- Stationary base of an outer-rotor motor that drives a drone's propeller.
- Datum: the mounting face, Z up along the rotor axis.
- Mounting plate: 5 mm thick, X -55 to 45, Y ±30, 34.3 mm centre hole, four M4 screws from below on a 40 mm square. They reach 7 mm above the plate.
- Two 12 x 28 x 8 mm bearings, at Z -2 to 6 and 23 to 31. The shaft pulls up on the lower one.
- Stator: 36 mm bore, 96 mm outside, Z 14 to 30, its windings down to Z 11, bonded on. It heats up in use.
- A rotating ring, 107 mm outside, starts at Z 10.
- Three phase leads drop from the stator at X -40, 7.3 mm apart, through the plate.
- Loads: 170 N upward, 6.5 N m of torque.
- Rain reaches the windings and must drain. Cooling air must get in.
- 1,200 a year.

Bearings and stator must share one axis, or the air gap varies. I turn the base from 7075 aluminium, which also carries the stator's heat away, then mill the pockets.

A central tower, 35.95 mm outside, takes the stator against a shoulder at Z 14. Its bearing seats are 27.975 mm, a tight fit for which the base is heated. The lower bearing pushes up against a shoulder with a 25 mm bore: 170 N on 125 mm² is 1.4 MPa.

The foot has a 34 mm pilot. Four pockets leave a 2.5 mm floor and four spokes, 9 mm wide, on the diagonals. The M4 threads run up into these spokes, where there is enough depth for them. One pocket has a 12 x 27 mm window for the leads. The other three have 8 mm drain holes; two clear the plate and admit air. The rim stops at Z 9.3, 0.7 mm below the rotating ring.

The part in build123d (millimetres):

```python
"""Motor base. The mounting face, the brief's Z 0, is at Z 43 here."""

import math
from build123d import *

TRAY_Z = (20.5, 38)
MOTOR_PLATE_T = 5
STATOR_LEAD_X = -40
PHASE_WINDOW = (12, 27, 5.3)
BASE_Z = TRAY_Z[1] + MOTOR_PLATE_T
MOTOR_R = 54
BASE_R = 49
BASE_RIM = (49.5, 52.3)
FOOT_SQUARE, PILOT_D, PILOT_Z, BASE_FLOOR = 40, 34, 41, 45.5  # motor foot: four M4 on a 40 mm square
BASE_DRAIN_R, BASE_DRAIN_D = 43, 8  # two open beyond the motor plate's edges, the third only by its last 2 mm
BEARING_D = 28
BEARING_W = 8
SEAT_D = BEARING_D - 0.025  # tight to 95 C; the bearings go into the heated base with retaining compound, which holds to 150 C
TOWER_D, TOWER_TOP = 36, 74
STATOR_Z = (57, 73)
LOW = (Align.CENTER, Align.CENTER, Align.MIN)
CUT = Mode.SUBTRACT


def quad(x, y):
    return [(x, y), (-x, y), (-x, -y), (x, -y)]


def polar(r, angle, aside=0):
    c, s = math.cos(math.radians(angle)), math.sin(math.radians(angle))
    return r * c - aside * s, r * s + aside * c


def outline(points, plane=Plane.XY, radius=0):
    with BuildSketch(plane) as sketch:
        Polygon(*points, align=None)
        if radius:
            fillet(sketch.vertices(), radius)
    return sketch.sketch


def turned(points, axis=Axis.Z, mode=Mode.ADD):
    """Revolves a profile of (diameter, station) about X or Z."""
    flat = [(d / 2, s) if axis.direction.Z else (s, d / 2) for d, s in points]
    revolve(outline(flat, Plane.XZ), axis, mode=mode)


def drilled(at, along, d, depth):
    with Locations(Plane(at, z_dir=along)):
        Cylinder(d / 2, depth, align=LOW, mode=CUT)


MOTOR_SCREWS = quad(FOOT_SQUARE / 2, FOOT_SQUARE / 2)
BASE_DRAINS = [polar(BASE_DRAIN_R, a) for a in (-90, 0, 90)]
BASE_UNDER = [(PILOT_D - 1, PILOT_Z), (PILOT_D, PILOT_Z + 0.5), (PILOT_D, BASE_Z), (2 * BASE_R, BASE_Z), (2 * BASE_R, BASE_RIM[0] - 1),
              (2 * MOTOR_R, BASE_RIM[0] + 1), (2 * MOTOR_R, BASE_RIM[1])]
BASE_TOWER = [(TOWER_D - 1, TOWER_TOP), (TOWER_D - 0.05, TOWER_TOP - 0.5), (TOWER_D - 0.05, STATOR_Z[0]), (TOWER_D + 4, STATOR_Z[0]), (TOWER_D + 4, BASE_RIM[1])]


def bearing_seat(face, way):
    return [(BEARING_D + 1, face), (SEAT_D, face + way * 0.5), (SEAT_D, face + way * BEARING_W), (BEARING_D - 3, face + way * BEARING_W)]


with BuildPart() as part:
    turned(BASE_UNDER + BASE_TOWER[::-1] + bearing_seat(TOWER_TOP, -1) + bearing_seat(PILOT_Z, 1)[::-1])
    with BuildSketch(Plane.XY.offset(BASE_FLOOR)) as pockets:  # four pockets between the spokes
        Circle(BASE_R - 1.5)
        Circle(TOWER_D / 2 + 3, mode=CUT)
        for angle in (-45, 45):
            Rectangle(2 * MOTOR_R, 9, rotation=angle, mode=CUT)
        fillet([v for v in pockets.vertices() if abs(v.Y) > 1], 5.3)
    extrude(amount=10, mode=CUT)
    with BuildSketch(), Locations((STATOR_LEAD_X, 0)):  # phase leads
        RectangleRounded(*PHASE_WINDOW)
    extrude(amount=BASE_FLOOR, mode=CUT)
    for x, y in BASE_DRAINS:  # water leaves the other three pockets here, and cooling air comes in
        drilled((x, y, 0), (0, 0, 1), BASE_DRAIN_D, BASE_FLOOR)
    for x, y in MOTOR_SCREWS:
        drilled((x, y, 0), (0, 0, 1), 4, TOWER_TOP)

result = part.part
```
